This cover is the visible skin round a robotic mower's sensor head, and it carries a cowl behind the head. Origin on the ground under the drive axle, y rearward, z up, symmetric in x, mm.

- Shell opening, half outline x, y (corner radius): 79, −378.5 (60); 132, −358 (12); 118, −270 (500); 113, 10 (900); 103, 135 (34). Continue the shell's given surface, z 250 at y −170.
- Sensor head: 153 wide, from the front edge back to y −24.5.
- Cowl foot: z 242.5, x ±88, y −16 to 131, corners 30, but cut off straight at y −8.3, behind the head's roof. Its screws: (±68, 22), (±40, 112). Its gate, at (20, 129), needs 0.7 of room below the foot for its stub.
- A heat sink, 106 square about y 51, rises through.
- Seats on the chassis: z 214 at (±90, −268); z 231 at (±91, −150), (±91, −45), (±70, 88).
- Air must enter on both sides of the head.
- Sun, rain and hosing; no load beyond hands and the cowl.
- 60,000 a year.

The cover must match the shell's surface, stand in the sun for years and leave room for a head that fills its middle. I mould it in ASA, which keeps its colour outdoors, with a 2.5 mm wall.

The outline stays 0.4 mm inside the shell's opening. The head takes a slot 153.8 mm wide that is open to the front, so the cover becomes a U with two arms.

Behind the head a flat tray is sunk to z 242.5 for the cowl, with walls leaning 1.5 degrees so that the mould opens. A 109 mm square opening clears the heat sink by 1.5 mm all round. Four 3.3 mm holes pass the cowl's screws.

Ten bosses reach down to the chassis and take 4.2 mm thread-forming screws from below, so none shows. Each arm has a field sunk by 0.8 mm with 24 slots, 2 mm wide, which let air in.

On the brief's three seats, an arm's front end is too weak for a hand. It reaches 100 mm past its foremost boss with nothing under it, and 50 N on its front edge, 80 mm from the rearmost slots, meets a section modulus of only 20 mm³ there: 200 MPa, where ASA yields at about 45. So each arm has a fourth boss, at (±105, −360). I ask the chassis's designer for its seat, at z 180, with a 4.6 mm hole and room for the screw's head from below.

With that boss alone, 50 N midway between it and the next, 93 mm away, still gives 58 MPa. So a rib 1.5 mm thick and 10 mm deep runs all round the slots and into the bosses in front of them and behind. With the skin beside it, it has a section modulus of about 50 mm³ on each side. 50 N midway along its inner side, 106 mm long, then gives 27 MPa, and 50 N on the arm's inner front corner, 33 mm from the new boss, gives 33 MPa.

The part in CadQuery (millimetres):

```python
"""Top cover."""

import math
import cadquery as cq

SIDES = (-1, 1)  # right, left


def tan(degrees):
    return math.tan(math.radians(degrees))


def pairs(*places):
    """Each place on the right and on the left."""
    return [(side * x, *rest) for x, *rest in places for side in SIDES]


def both(half):
    """A whole outline from the corners of its left half, front to rear."""
    return [*half, *[(-x, *rest) for x, *rest in reversed(half) if x]]


def oblong(width, length, radius=0, x=0, y=0):
    return [(x + i * width / 2, y + j * length / 2, radius) for i, j in ((1, -1), (1, 1), (-1, 1), (-1, -1))]


THIN = 2.5
DRAFT = 1.5
RIB_DRAFT = 0.6
ROOT = 1.2
SEAM, GATE_RELIEF = 0.4, 0.7  # GATE_RELIEF: room for the stub of a gate
BIG, SMALL = 4.2, 2.9  # thread-forming screws ST4.2 and ST2.9
PILOT = {BIG: 3.3, SMALL: 2.3}
CLEAR = {BIG: 4.6, SMALL: 3.3, 3: 3.4, 4: 4.5}
NOSE_PIVOT = (-170, 60)  # the sections of the nose fan out from this y, z
HOOD = [  # y and z of the centre line, drop to the shoulder, half width at the shoulder, slope of the shoulder
    (-456, 108, 14, 142, 1.9), (-431, 143, 13, 141, 1.75), (-405, 176, 16, 141, 1.62), (-379, 198, 16, 140, 1.55),
    (-345, 217, 15, 137, 1.3), (-305, 231, 11, 134, 1.03), (-250, 243, 7, 132, 0.73), (-170, 250, 2.5, 129, 0.44),
    (-80, 252, -0.5, 126, 0.35), (20, 251, -2.5, 122, 0.3), (100, 248.5, -4, 117, 0.34), (175, 245, -5.5, 112, 0.45)]
HOOD_HALF, HOOD_FLAT, HOOD_BLEND = 205, 0.55, 7
TOP_OPENING = both([(79, -378.5, 60), (132, -358, 12), (118, -270, 500), (113, 10, 900), (103, 135, 34)])
HEAD_TOP = 257
HEAD_HALF = 76.5
VENT = [(84, -364, 3), (121, -351, 5), (111, -280, 200), (103, -190, 0.5), (84, -270, 200)]
VENT_DEEP, VENT_PITCH, VENT_SLOT, VENT_ROWS, VENT_FIRST = 0.8, 5.5, 2, 12, -347
VENT_RIB_DEEP, VENT_RIB_Z = 10, 240
VENT_RIB = (  # its outer and inner outline at VENT_RIB_Z; less its draft, it is 1.5 thick where it meets the sloping skin
    [(78.7, -372.9), (121.8, -359), (108.2, -264.2), (86.3, -264.2)], [(81.3, -369.5), (119.2, -357.4), (106.8, -265.8), (87.7, -265.8)])
COVER_BOSSES = pairs((105, -360, 180), (90, -268, 214), (91, -150, 231), (91, -45, 231))  # x, y, tip
TRAY_BOSSES = pairs((70, 88))
TRAY_Z = 242.5  # the cowl's seat
COWL = [  # height, half width, front, rear, corner
    (TRAY_Z, 88, -16, 131, 30), (253, 86, -15, 129, 33), (262, 75, -11, 119, 44), (269, 59, -2, 108, 48), (274, 42, 13, 98, 38)]
COWL_SCREWS, COWL_GATE_X = pairs((68, 22), (40, 112)), 20
LID_TOP = 231
SPREADER_Y = 51
SPREADER_PLAN = oblong(106, 106, 7, 0, SPREADER_Y)


def inset(corners, by):
    """The outline (x, y, corner radius), moved inward."""
    spots = [cq.Vector(*c[:2]) for c in corners]
    hand = math.copysign(1, sum(a.cross(b).z for a, b in zip(spots, spots[1:] + spots[:1])))
    moved = []
    for k, spot in enumerate(spots):
        come, go = (spot - spots[k - 1]).normalized(), (spots[(k + 1) % len(spots)] - spot).normalized()
        spot = spot + cq.Vector(0, 0, hand).cross(come + go) * (by / (1 + come.dot(go)))
        radius = corners[k][2] if len(corners[k]) > 2 else 0
        moved.append((spot.x, spot.y, radius and max(radius - by * hand * math.copysign(1, come.cross(go).z), 0.3)))
    return moved


def outline(corners, z=0):
    """The closed line of straights and arcs round corners (x, y, radius)."""
    spots, ends = [cq.Vector(*c[:2]) for c in corners], []
    for k, spot in enumerate(spots):
        radius = corners[k][2]
        if not radius:
            ends.append((spot,))
            continue
        back, on = (spots[k - 1] - spot).normalized(), (spots[(k + 1) % len(spots)] - spot).normalized()
        half = back.getAngle(on) / 2
        leg = radius / math.tan(half)
        ends.append((spot + back * leg, spot + (back + on).normalized() * (radius / math.sin(half) - radius), spot + on * leg))
    line = cq.Workplane("XY", origin=(0, 0, z)).moveTo(ends[-1][-1].x, ends[-1][-1].y)
    for start, *arc in ends:
        line = line.lineTo(start.x, start.y)
        if arc:
            line = line.threePointArc(*arc)
    return line.close()


def blended(corners):
    """A closed line in space through corners (point, length of the blend on each side)."""
    edges, ends = [], []
    for k, (spot, leg) in enumerate(corners):
        back, on = corners[k - 1][0] - spot, corners[(k + 1) % len(corners)][0] - spot
        ends.append((spot + back.normalized() * leg, spot if leg else None, spot + on.normalized() * leg))
    for (start, middle, end), (following, *_) in zip(ends, ends[1:] + ends[:1]):
        if middle is not None:
            edges.append(cq.Edge.makeBezier([start, middle, end]))
        edges.append(cq.Edge.makeLine(end, following))
    return cq.Wire.assembleEdges(edges)


def prism(corners, z0, z1, draft=0.0, by=0.0):
    """The outline, moved inward by `by`, drawn from z0 to z1; draft narrows it toward z1."""
    first = outline(inset(corners, by), z0)
    if not draft:
        return first.extrude(z1 - z0)
    last = outline(inset(corners, by + abs(z1 - z0) * tan(draft)), z1)
    return cq.Workplane(obj=cq.Solid.makeLoft([first.val(), last.val()], True))


def peg(x, y, z0, z1, d, draft):
    """A round peg or hole, d across at z0; draft narrows it toward z1."""
    high = abs(z1 - z0)
    return cq.Workplane(obj=cq.Solid.makeCone(
        d / 2, d / 2 - high * tan(draft), high, cq.Vector(x, y, z0), cq.Vector(0, 0, z1 - z0)))


def boss(x, y, tip, root, screw=BIG):
    """A cored boss for a thread-forming screw that enters at its tip."""
    return peg(x, y, tip, root, 2 * screw, -RIB_DRAFT).cut(pilot(x, y, tip, root, screw))


def pilot(x, y, mouth, floor, screw=BIG):
    return peg(x, y, mouth, floor, PILOT[screw], RIB_DRAFT)


def hood(depth=0.0):
    """All that lies under the hood and its shoulders, less `depth`."""
    feet = [cq.Vector(0, max(y, NOSE_PIVOT[0]), NOSE_PIVOT[1]) for y, *_ in HOOD]
    rays = [cq.Vector(0, y, z) - foot for (y, z, *_), foot in zip(HOOD, feet)]

    def spot(k, x, drop):
        return feet[k] + rays[k].normalized() * (rays[k].Length - drop) + cq.Vector(x, 0, 0)

    def sink(k, across, drop_of):
        run = [spot(n, 0, drop_of(HOOD[n])) for n in range(max(k - 1, 0), min(k + 1, len(HOOD) - 1) + 1)]
        way = sum(((b - a).normalized() for a, b in zip(run, run[1:])), cq.Vector(0, 0, 0))
        return depth * math.hypot(1, across, way.dot(rays[k]) / way.cross(rays[k]).Length)

    sections = []
    for k, (_, _, drop, half, slope) in enumerate(HOOD):
        fall = drop / (half * (1 - HOOD_FLAT))
        top, roll = sink(k, 0, lambda row: 0), sink(k, fall, lambda row: row[2])
        side = sink(k, slope, lambda row: row[2] + row[4] * (160 - row[3]))
        shift = (side - roll) / (slope - fall)
        left = [(HOOD_HALF, rays[k].Length - 40, 0), (HOOD_HALF, drop + slope * (HOOD_HALF - half) + side, 0),
                (half - shift, drop + roll - fall * shift, HOOD_BLEND), (half * HOOD_FLAT, top, half * 0.34)]
        sections.append(blended([(spot(k, x, down), leg) for x, down, leg in both(left)]))
    return cq.Workplane(obj=cq.Solid.makeLoft(sections))


def cowl_plan(row, depth=0.0):
    _, half, front, rear, corner = row
    return inset(oblong(2 * half, rear - front, corner, 0, (front + rear) / 2), depth)


def tray(depth=0.0):
    return prism(cowl_plan(COWL[0]), TRAY_Z - depth, 270, -DRAFT, by=-SEAM - depth)


def vent_slots():
    slots = cq.Workplane("XY", origin=(0, 0, 190))
    for k in range(VENT_ROWS):
        y, outer = VENT_FIRST + k * VENT_PITCH, 116 - 0.75 * k
        middle = 96 + 0.5 * k
        for a, b in ((87.5, middle - 1.5), (middle + 1.5, outer)):
            ya, yb = y + (a - 88) * 0.2, y + (b - 88) * 0.2
            for side in SIDES:
                slots = slots.polyline([
                    (side * a, ya), (side * b, yb), (side * b, yb + VENT_SLOT), (side * a, ya + VENT_SLOT)]).close()
    return slots.extrude(60)


def vent_rib():
    """The rib round the left arm's slots. It runs through the walls of the bosses in front of them and behind, clear of their pilots."""
    outer, inner = VENT_RIB
    ring = prism(outer, VENT_RIB_Z, 180, RIB_DRAFT).cut(prism(inner, VENT_RIB_Z, 180, -RIB_DRAFT))
    return ring.cut(hood(THIN).translate((0, 0, -VENT_RIB_DEEP)))


def cover_room():
    """The room under the top cover, round its tray."""
    _, half, front, rear, _ = COWL[0]
    rim = cq.selectors.BoxSelector(
        (-half - 6, front - 6, TRAY_Z), (half + 6, rear + 6, HEAD_TOP), boundingbox=True)
    return hood(THIN).cut(tray(THIN)).edges(rim).fillet(ROOT)


room = cover_room()
for x, y, tip in COVER_BOSSES:
    room = room.cut(boss(x, y, tip, tip + 36))
rib = vent_rib()
room = room.cut(rib).cut(rib.mirror("YZ"))

cover = (
    prism(TOP_OPENING, 170, 270, by=SEAM)
    .intersect(hood())
    .cut(tray().faces("<Z").edges().fillet(SEAM))  # the cowl stands on the flat beside it
    .cut(room)
    .cut(cq.Workplane("XY").box(2 * (HEAD_HALF + SEAM), 376, 100).translate((0, -212, 220)))
    .cut(prism(SPREADER_PLAN, 230, 250, by=-1.5))
)

for x, y in TRAY_BOSSES:
    for end in (LID_TOP, TRAY_Z + 4):
        cover = cover.union(peg(x, y, TRAY_Z, end, 2 * BIG + 0.4, RIB_DRAFT))
    cover = cover.cut(pilot(x, y, LID_TOP, TRAY_Z + 4))

vent = prism(VENT, 185, 260).cut(hood(VENT_DEEP))
cover = (
    cover.cut(vent)
    .cut(vent.mirror("YZ"))
    .cut(vent_slots())
    .cut(cq.Workplane("XY", origin=(0, 0, TRAY_Z - 4)).pushPoints(COWL_SCREWS).circle(CLEAR[SMALL] / 2).extrude(5))
    .cut(prism(oblong(9, 4, 0.5, COWL_GATE_X, COWL[0][3] - 1.8), TRAY_Z + 0.5, TRAY_Z - GATE_RELIEF, DRAFT))  # under the cowl's gate
)

result = cover
```
